Needed: a watertight cover (IP67) for the encoder at the rear of a servo motor, which also sheds its heat into air at 40 °C. Depths run rearward from the gasket face, heights from the shaft's axis; positions are seen from the front, x right and y up.

It fits over a ring 79.4 mm across that stands 1.6 mm in. Four M3 screws hold it, at (44, 28.3) mm from the axis and each quarter turn. Keep clear of M5 heads, 8.5 mm across, at (28.6, 44) and each quarter turn.

Inside are a round board of 64 mm, its back at 19.7 mm, plugs to 26.7 mm and a loop of wires that reaches 37.7 mm near the axis. On top sits a receptacle, centred at 19.6 mm depth, its gasket seat 64.5 mm high. It has a 38 mm square flange, M3 screws on a 29.4 mm square, and a 28.6 mm boss that reaches 6 mm below the flange with solder cups 5 mm further. Screws must not open a leak.

Stay within 50 mm of depth and 50 mm to each side and below. Volume: 10,000 a year.

A deep, closed, finned shell at 10,000 a year is a die-casting, in A380. Only the gasket face, the receptacle's seat and the holes are machined.

The round body is 85.5 mm across over an 80 mm bore, so the wall is about 3 mm, drafted inside and out. The end wall is 2.5 mm thick at 39.5 mm. A shallow crown in its middle, 1.6 mm high, is hollow inside and gives the wire loop 38.6 mm of depth without lengthening the whole shell.

A tower carries the receptacle over a 29.5 mm hole. Its roof is about 5 mm thick, too thin for blind M3 threads 6 mm deep with room for the tap. Two ribs under the roof make it at least 9.2 mm there, so the threads stay closed.

Five fins a side, 3.2 mm thick at 8.7 mm pitch, reach 49.3 mm from the axis and add surface. Short radial ribs do the same above and below. The flange is 5.5 mm thick and cut back round the M5 heads.

CAD program (build123d, mm):

```python
"""Encoder cover."""

import math
from functools import cache
from build123d import *

SIDE = 100
ARM = 33  # from the middle of each side of the flange to its edge beside the M3 screw
STOCK = 0.5  # left on a cast face that is machined
DRAFT = 1
CORE_DRAFT = 3
CLEAR = {3: 3.4, 4: 4.5, 5: 5.5}
PITCH = {3: 0.5, 4: 0.7, 5: 0.8, 8: 1.25}
GASKET_GAP = 0.4
FLANGE_T = 10
FRAME_L = 88.5
X_FRAME_END = -FLANGE_T - FRAME_L
BRACKET_T, ADAPTER_T = 4.5, 4.5
TOWER_W, TOWER_TOP, ARM_SHORT, PLATE_ROUND_D = 41, 65.5, 22.5, 94
COVER_SCREW_AT = (44, 28.3)
X_ADAPTER = X_FRAME_END - BRACKET_T
X_CARRIER = X_ADAPTER - ADAPTER_T
X_COVER = X_CARRIER - GASKET_GAP
COVER_L, COVER_FLANGE_T, COVER_D, FOOT_W = 39.5, 5.5, 85.5, 39
COVER_FIN_T, COVER_FIN_PITCH, COVER_FINS, COVER_FIN_TIP = 3.2, 8.7, 5, 49.3
COVER_RIB_TIP, COVER_RIB_ANGLES = 45.5, (49, 39.5, 30, -30, -39.5, -49, -58.5)
CROWN_D, CROWN_H = 72, 1.6
COVER_BORE, COVER_WALL, ROOF_T, SIDE_WALL = 80, 2.5, 5, 3
ROOF_RIB_FROM, ROOF_RIB_T = 12, 9.2  # two ribs under the roof take the receptacle's blind threads
TOWER_SEAT = TOWER_TOP - 1
SIGNAL_SHELL = (31.75, 38, 29.4, 28.6)  # MS3102E20-29P, 1-1/4-18 UNEF
X_SIGNAL, SIGNAL_HOLE_D, SHELL_TAP_DEPTH = -127.5, 29.5, 6


def polar(r, degrees):
    return r * math.cos(math.radians(degrees)), r * math.sin(math.radians(degrees))


def turned(point, degrees):
    c, s = polar(1, degrees)
    return point[0] * c - point[1] * s, point[0] * s + point[1] * c


def circle_of(d, count, start=0):
    return [polar(d / 2, start + 360 * k / count) for k in range(count)]


def square_of(side):
    return circle_of(side * math.sqrt(2), 4, 45)


def lean(height, degrees=CORE_DRAFT):
    return height * math.tan(math.radians(degrees))


COVER_HOLES = [turned(COVER_SCREW_AT, a) for a in range(0, 360, 90)]


def outline(corners):
    """A face from its corners, (x, y) or (x, y, radius)."""
    with BuildSketch() as sketch:
        Polygon(*[c[:2] for c in corners], align=None)
        for radius in sorted({c[2] for c in corners if len(c) > 2}):
            spots = [c[:2] for c in corners if c[2:] == (radius,)]
            fillet([v for v in sketch.vertices() if any(math.dist(s, (v.X, v.Y)) < 1e-6 for s in spots)], radius)
    return sketch.sketch


def section(corners):
    """A half section (r, z) to revolve about z."""
    return Plane.XZ * outline(corners)


def drafted(sketch, z0, z1, degrees=DRAFT):
    """The sketch at z0, extruded to z1 and narrowing on the way."""
    with BuildPart() as prism:
        extrude(Pos(0, 0, z0) * sketch, z1 - z0, dir=(0, 0, 1))
        sides = [f for f in prism.faces() if abs(f.normal_at().Z) < 1e-3]
        draft(sides, Plane((0, 0, z0), z_dir=(0, 0, z1 - z0)), degrees)
    return prism.part


def level_faces(part, z):
    return part.faces().filter_by(Plane.XY).filter_by_position(Axis.Z, z - 0.01, z + 0.01)


def corners_of(sketch):
    """The vertices at which an outline still has a kink."""
    def kinked(v):
        ways = [e.tangent_at(0 if (e.position_at(0) - Vector(v)).length < 1e-6 else 1) for e in sketch.edges() if any((Vector(w) - Vector(v)).length < 1e-6 for w in e.vertices())]
        return len(ways) == 2 and abs(ways[0].dot(ways[1])) < 0.9999

    return [v for v in sketch.vertices() if kinked(v)]


def drill_point(d, depth):
    """The half section of a blind tapped hole, drawn at its major diameter, with the tap drill's room below."""
    core, floor = (d - PITCH[d]) / 2, depth + 3 * PITCH[d]
    return [(0, 0), (d / 2, 0), (d / 2, -depth), (core, -depth), (core, -floor), (0, -floor - lean(core, 20))]


@cache
def tapped_hole(d, depth):
    with BuildPart() as hole:
        revolve(section(drill_point(d, depth)), Axis.Z)
    return hole.part


def tower_outline():
    with BuildSketch() as sketch:
        RectangleRounded(TOWER_W, TOWER_TOP, 2, align=(Align.CENTER, Align.MIN))
    return sketch.sketch


@cache
def plate_outline():
    """The flange: a disc with an arm on each side for an M3 screw, cut back round the M5 heads, and the tower's outline."""
    with BuildSketch() as sketch:
        Circle(PLATE_ROUND_D / 2)
        for angle in range(0, 360, 90):
            short = TOWER_W / 2 if angle == 90 else ARM_SHORT
            far = (SIDE / 2, -short) if angle == 90 else (SIDE / 2, -short, 2)
            add(outline([(0, -short), far, (SIDE / 2, ARM, 2), (0, ARM)]), rotation=angle)
        add(tower_outline())
        fillet(corners_of(sketch), 2)
    return sketch.sketch


@cache
def cover_room_outline():
    with BuildSketch() as sketch:
        Circle(COVER_BORE / 2)
        half, top, bottom = TOWER_W / 2 - SIDE_WALL, TOWER_SEAT - ROOF_T + STOCK, SIDE_WALL - SIDE / 2
        rib = TOWER_SEAT - ROOF_RIB_T
        side = [(half, bottom, 2.5), (half, rib, 2.5), (ROOF_RIB_FROM, rib, 1.5), (ROOF_RIB_FROM, top, 2.5)]
        add(outline(side + [(-x, y, r) for x, y, r in side[::-1]]))
        fillet(corners_of(sketch), 4)
    return sketch.sketch


@cache
def cover_body_outline():
    half, foot, bottom = TOWER_W / 2 - 0.3, FOOT_W / 2, 0.3 - SIDE / 2
    with BuildSketch() as sketch:
        Circle(COVER_D / 2)
        add(outline([(-half, 0), (half, 0), (half, TOWER_TOP - 0.2, 2), (-half, TOWER_TOP - 0.2, 2)]))
        add(outline([(-foot, 0), (-foot, bottom, 2), (foot, bottom, 2), (foot, 0)]))
        fillet([v for v in corners_of(sketch) if v.Y > 0], 3)
        with GridLocations(0, COVER_FIN_PITCH, 1, COVER_FINS):
            SlotOverall(2 * COVER_FIN_TIP, COVER_FIN_T)
        for angle in (*COVER_RIB_ANGLES, *(180 - a for a in COVER_RIB_ANGLES)):
            with Locations(polar(COVER_RIB_TIP - 5, angle)):
                SlotOverall(10, COVER_FIN_T, rotation=angle)
        fillet(corners_of(sketch), 0.6)
    return sketch.sketch


@cache
def cast_encoder_cover():
    """z = 0 is the gasket's face; z runs forward, so the brief's depths are negative here."""
    crown, under = CROWN_D / 2, COVER_WALL - COVER_L
    with BuildPart() as casting:
        add(drafted(plate_outline(), STOCK, -COVER_FLANGE_T))
        add(drafted(cover_body_outline(), -COVER_FLANGE_T, -COVER_L))
        fillet(casting.faces().sort_by(Axis.Z)[0].edges(), 0.7)
        revolve(section([(0, -COVER_L), (crown, -COVER_L), (crown - 2 * CROWN_H, -COVER_L - CROWN_H), (0, -COVER_L - CROWN_H)]), Axis.Z)
        add(drafted(cover_room_outline(), STOCK, under, 1.6), mode=Mode.SUBTRACT)
        fillet(level_faces(casting, under).edges(), 1)
        revolve(section([(0, under), (crown - 1, under), (crown - 1 - 2 * CROWN_H, under - CROWN_H), (0, under - CROWN_H)]), Axis.Z, mode=Mode.SUBTRACT)
    return casting.part


roof = Plane((0, TOWER_SEAT, X_SIGNAL - X_COVER), x_dir=(0, 0, 1), z_dir=(0, 1, 0))
with BuildPart() as cover:
    add(cast_encoder_cover())
    split(bisect_by=Plane.XY, keep=Keep.BOTTOM)
    split(bisect_by=roof, keep=Keep.BOTTOM)
    with Locations(*COVER_HOLES):
        Hole(CLEAR[3] / 2)
    with BuildSketch(roof):
        Circle(SIGNAL_HOLE_D / 2)
    extrude(amount=-ROOF_RIB_T - 2, mode=Mode.SUBTRACT)
    with Locations(roof), Locations(*square_of(SIGNAL_SHELL[2])):
        add(tapped_hole(3, SHELL_TAP_DEPTH), mode=Mode.SUBTRACT)

result = cover.part
```
